Seal the steel plate that closes the underside of the robot's base. The plate is 166 mm across and 1.5 mm thick, and lies in a round recess of 166.5 mm. The base's opening is 149 mm, so the land between is 8.75 mm wide. Six M3 screws on a 158 mm circle, the first at 30 degrees, pull the plate up. All of this is centred on the waist axis.

The height in the recess allows 0.8 mm for the seal when squeezed. Grinding dust lies on the table below, and the plate comes off whenever the waist belt is changed. 200 a year.

Steel is stiff enough to squeeze solid rubber, so this is 1 mm silicone sheet, pressed by a fifth to 0.8 mm. Solid sheet stands repeated opening.

The ring is 165.4 mm across outside, which drops into the recess with half a millimetre to spare all round, and 158 mm inside: a 3.7 mm band. A narrow band needs less screw force than one that fills the 8.75 mm land.

That inner edge runs through the screws' centres, so each screw gets a pad of 4.6 mm radius with a 3.4 mm hole. Outside each hole 2 mm of rubber remain, and the seal isn't broken. The screws also locate the ring.

Laser cutting suits 200 a year, with no die to buy.

CAD program (build123d, mm):

```python
"""Bottom gasket."""

import math
from build123d import *

GASKET_SHEET = 1
METRIC = {3: (0.5, 3.4, 5.5, 2.5), 4: (0.7, 4.5, 7, 3), 5: (0.8, 5.5, 8.5, 4), 6: (1, 6.6, 10, 5)}
BOTTOM_D = 166
BOTTOM_BOLTS = (158, 6, 3, 30)


def turned_by(points, angle, about=(0, 0)):
    c, s = math.cos(math.radians(angle)), math.sin(math.radians(angle))
    return [(about[0] + u * c - v * s, about[1] + u * s + v * c, *rest) for u, v, *rest in points]


def circle_of(d, count, start=0, about=(0, 0)):
    return [turned_by([(d / 2, 0)], start + 360 * k / count, about)[0] for k in range(count)]


def bends(corners, inset=0):
    """For each corner circle: where the outline meets it, the middle of its arc, where it leaves, and the radius."""
    rings, normals, found = [(Vector(u, v), r - inset) for u, v, r in corners], [], []
    for (a, ra), (b, rb) in zip(rings, rings[1:] + rings[:1]):
        normals.append((b - a).normalized().rotate(Axis.Z, -math.degrees(math.acos((ra - rb) / (b - a).length))))
    for (centre, r), before, after in zip(rings, normals[-1:] + normals, normals):
        turn = math.degrees(math.atan2(after.Y, after.X) - math.atan2(before.Y, before.X))
        turn = turn % 360 if r > 0 else -(-turn % 360)
        found.append((centre + before * r, centre + before.rotate(Axis.Z, turn / 2) * r, centre + after * r, r))
    return found


def outline(corners, inset=0):
    if len(corners) == 1:
        return Wire.make_circle(corners[0][2] - inset, Plane((*corners[0][:2], 0)))
    arcs, edges = bends(corners, inset), []
    for arc, following in zip(arcs, arcs[1:] + arcs[:1]):
        edges += [Edge.make_three_point_arc(*arc[:3]), Edge.make_line(arc[2], following[0])]
    return Wire(edges)


def bolts(pattern, about=(0, 0)):
    d, count, _, start = pattern
    return circle_of(d, count, start, about)


corners = [(0, 0, BOTTOM_D / 2)]
screws = bolts(BOTTOM_BOLTS)
hole = METRIC[3][1]
thick = GASKET_SHEET
window = None

with BuildPart() as sheet:
    with BuildSketch():
        add(Face(outline(corners, 0.3)))
        add(Face(outline(window) if window else outline(corners, 4)), mode=Mode.SUBTRACT)
        with Locations(*screws):
            Circle(4.6)
        add(Face(outline(corners, 0.3)), mode=Mode.INTERSECT)
        with Locations(*screws):
            Circle(hole / 2, mode=Mode.SUBTRACT)
    extrude(amount=thick)

result = sheet.part
```
